Please design the tube that ties a microscope's removable barrel to its chassis. Zero is the barrel's seat; distances run rearward.

The barrel brings a pilot, 6.97 mm across and 3 mm long, with a 1.6 mm key at 1.3 mm that stands out to 4.35 mm from the axis. A collar, M9.5 x 0.5, grips from 0.3 to 4.0 mm. The housing surrounds the tube with a 9.65 mm opening from 4.3 to 7 mm. The chassis's face is at 14.5 mm, tapped M8 x 0.5, 5.15 mm deep.

Behind, a lens carriage 6.6 mm across its front face has to be stopped at 19 mm, with up to 270 N. A spring, 5.5 mm across, pushes on that face and needs its other end at 11 mm. The light beam is at most 3.5 mm wide.

At the tip, 36 mm ahead of zero, 30 N may act sideways. Yearly need: 5,000.

The barrel is taken off and put back by hand, so the threads must wear well: stainless 303, turned from bar in two chuckings, then passivated.

The front has a 7.0 mm socket, 3.3 mm deep, so the pilot centres and the flat face seats. A milled notch 1.7 mm wide takes the key. The body is 9.5 mm, the thread's own size, which also fills the housing's opening.

A spigot 4.5 mm long screws into the chassis, with thread locker so that undoing the collar can't turn it out, and its end face at 19 mm is the carriage's front stop. The spring lies in a 5.7 mm pocket, 8 mm deep, so it takes no extra length. The ring left for the stop, 5.7 to 6.6 mm, carries 270 N at 31 MPa. Ahead of the pocket a 4.5 mm bore clears the beam.

The spigot's thread relief is the weak spot, with a wall of 0.8 mm: 30 N x 51.8 mm / 24 mm³ = 65 MPa.

CAD program (FreeCAD, mm):

```python
"""Nose mount. Z runs rearward from the tip; the barrel's seat, the brief's zero, is at Z = 36."""

import math
import FreeCAD as App
import Part
from FreeCAD import Vector


def socket(d, mouth, floor):
    """The steps (diameter, z) of a flat-bottomed bore with a chamfered mouth."""
    return [(d + 0.3, mouth), (d, mouth + math.copysign(0.15, floor - mouth)), (d, floor)]


NOSE_THREAD = 9.5
PILOT_D = 7
PILOT_L = 3
RELIEF_W = 1.3
RELIEF_DEPTH = 0.35
MOUNT_X = 36
CHASSIS_X = 50.5
JOINT_BORE = 4.5
NOSE_KEY_D = 1.6
NOSE_KEY_AT = 1.3
NOTCH_W, NOTCH_L = NOSE_KEY_D + 0.1, NOSE_KEY_AT + NOSE_KEY_D / 2 + 0.3  # takes the barrel's key
SPIGOT_THREAD, SPIGOT_THREAD_L, SPIGOT_L, MOUNT_THREAD_L = 8, 3.9, 4.5, 4.3  # M8 x 0.5 and a plain end
MOUNT_OUT = [(8.7, MOUNT_X), (NOSE_THREAD, MOUNT_X + 0.4), (NOSE_THREAD, CHASSIS_X), (SPIGOT_THREAD, CHASSIS_X),
             (SPIGOT_THREAD, CHASSIS_X + SPIGOT_THREAD_L), (7.2, CHASSIS_X + SPIGOT_THREAD_L + 0.4), (7.2, CHASSIS_X + SPIGOT_L)]
MOUNT_SOCKET = socket(PILOT_D, MOUNT_X, MOUNT_X + PILOT_L + 0.3)
FOCUS_TRAVEL = 2
CARRIAGE_X = CHASSIS_X + SPIGOT_L + FOCUS_TRAVEL  # its front face stops on the nose mount
SPRING_BORE = 5.7
SPRING_SEAT = 47


def turned(steps):
    """A round solid about Z through steps (diameter, z)."""
    points = [Vector(0, 0, steps[0][1]), *[Vector(d / 2, 0, z) for d, z in steps], Vector(0, 0, steps[-1][1])]
    profile = Part.Face(Part.makePolygon(points + points[:1]))
    return profile.revolve(Vector(0, 0, 0), Vector(0, 0, 1), 360)


def rod(d, start, end):
    return Part.makeCylinder(d / 2, end - start, Vector(0, 0, start))


def relief(thread, z):
    return rod(thread + 1, z, z + RELIEF_W).cut(rod(thread - 2 * RELIEF_DEPTH, z, z + RELIEF_W))


def key_notch(x):
    """Through the wall of a socket whose mouth lies at x."""
    length = NOSE_THREAD - PILOT_D + 1
    corner = Vector(-PILOT_D / 2 - length / 2, -NOTCH_W / 2, x - NOTCH_L)
    return Part.makeBox(length, NOTCH_W, 2 * NOTCH_L, corner)


mount = (
    turned(MOUNT_OUT)
    .cut(relief(NOSE_THREAD, MOUNT_X + MOUNT_THREAD_L))
    .cut(relief(SPIGOT_THREAD, CHASSIS_X))
    .cut(rod(JOINT_BORE, MOUNT_X, CARRIAGE_X))
    .cut(turned(MOUNT_SOCKET))
    .cut(key_notch(MOUNT_X))
    .cut(rod(SPRING_BORE, SPRING_SEAT, CARRIAGE_X))
    .removeSplitter()
)

result = mount
Part.show(result)
```
